On the rear brush head of a washing robot, a rubber skirt hangs on the side toward the chassis. There is nothing there to screw it to, so it needs a carrier; one per robot, 200 a year.

Use the middle of the brush axis as zero: x away from the chassis, y up, z along. The skirt is 1,324 mm long and 2 mm thick, and hangs in the plane x = -92.5. It is clamped by four M4 screws at y = 7, z = ±217 and ±651, put in from the chassis side. Above is a beam whose underside is at y = 30. The end plates' inner faces are at z = ±684, each with two 4.5 mm holes at y = 3, x = -82 and -70.

Bristles sweep a 65 mm radius. The skirt drags on the glass and pushes the carrier sideways with about 10 N in all. Wet, and hard to reach with a spanner.

The carrier spans 1,368 mm between the end plates and is pushed sideways along its length. A flat 2 mm strip would bow by well over 100 mm under 10 N. Folding a 16 mm lip along the top makes it about 65 times as stiff, and the bow falls to roughly 3 mm.

The lip goes at the top, directly under the beam, and points toward the brush. Its edge still clears the bristles by about 16 mm. The flat face stands in the skirt's plane and reaches from y = -12 to 30, so the clamped part of the rubber lies fully against it.

A tab 30 mm long is folded at each end to meet the end plate. Tabs and face have 5.4 mm holes for M4 clinch nuts, because nobody can hold a spanner behind them.

It is one piece of 5052, laser-cut and folded on the brake without special tools, then powder-coated.

The part in CadQuery (millimetres):

```python
"""Skirt rail. Carries the rear head's skirt under the beam. Here x runs along the brush, y is the brief's y, and z points to the brush from the brief's x = -92.5."""

import cadquery as cq

HOOD_T = 1.5
SHEET_T = 2
PLATE_T = 3
CLINCH = {4: (5.4, 7.9, 2), 5: (6.4, 8.7, 2)}  # self-clinching nuts: the hole, the body and its height
HOOD_END = 687
HOOD_IN = -94
HOOD_LOW = 30
END_Z = HOOD_END - PLATE_T
SPINE_X = HOOD_IN + HOOD_T
SKIRT_PITCH = 434
SKIRT_SCREWS = [(k - 1.5) * SKIRT_PITCH for k in range(4)]
RAIL_LOW, RAIL_LIP, RAIL_TAB, RAIL_SKIRT_Y, RAIL_SCREWS = -12, 16, 30, 7, [(-82, 3), (-70, 3)]


def fold(plane, t, leg):
    """The section of a flange folded up from the edge of a flat. The edge is at the plane's origin, and x points out of the flat."""
    return (
        plane.moveTo(-1, 0)
        .lineTo(0, 0)
        .tangentArcPoint((2 * t, 2 * t), relative=False)
        .lineTo(2 * t, leg)
        .lineTo(t, leg)
        .lineTo(t, 2 * t)
        .tangentArcPoint((0, t), relative=False)
        .lineTo(-1, t)
        .close()
    )


x, top = END_Z - 2 * SHEET_T, HOOD_LOW - 2 * SHEET_T

web = (
    cq.Workplane("XY")
    .moveTo(0, (RAIL_LOW + top) / 2)
    .rect(2 * x, top - RAIL_LOW)
    .pushPoints([(z, RAIL_SKIRT_Y) for z in SKIRT_SCREWS])
    .circle(CLINCH[4][0] / 2)
    .extrude(SHEET_T)
)
lip = fold(cq.Workplane("YZ", origin=(0, top, 0)), SHEET_T, RAIL_LIP).extrude(x - 10, both=True)
tab = fold(cq.Workplane("XZ", origin=(x, top - 8, 0)), SHEET_T, RAIL_TAB).extrude(top - 8 - RAIL_LOW)
screws = (
    cq.Workplane("YZ")
    .pushPoints([(y, u - SPINE_X) for u, y in RAIL_SCREWS])
    .circle(CLINCH[4][0] / 2)
    .extrude(END_Z + 1, both=True)
)

result = web.union(lip).union(tab).union(tab.mirror("YZ")).cut(screws)
```
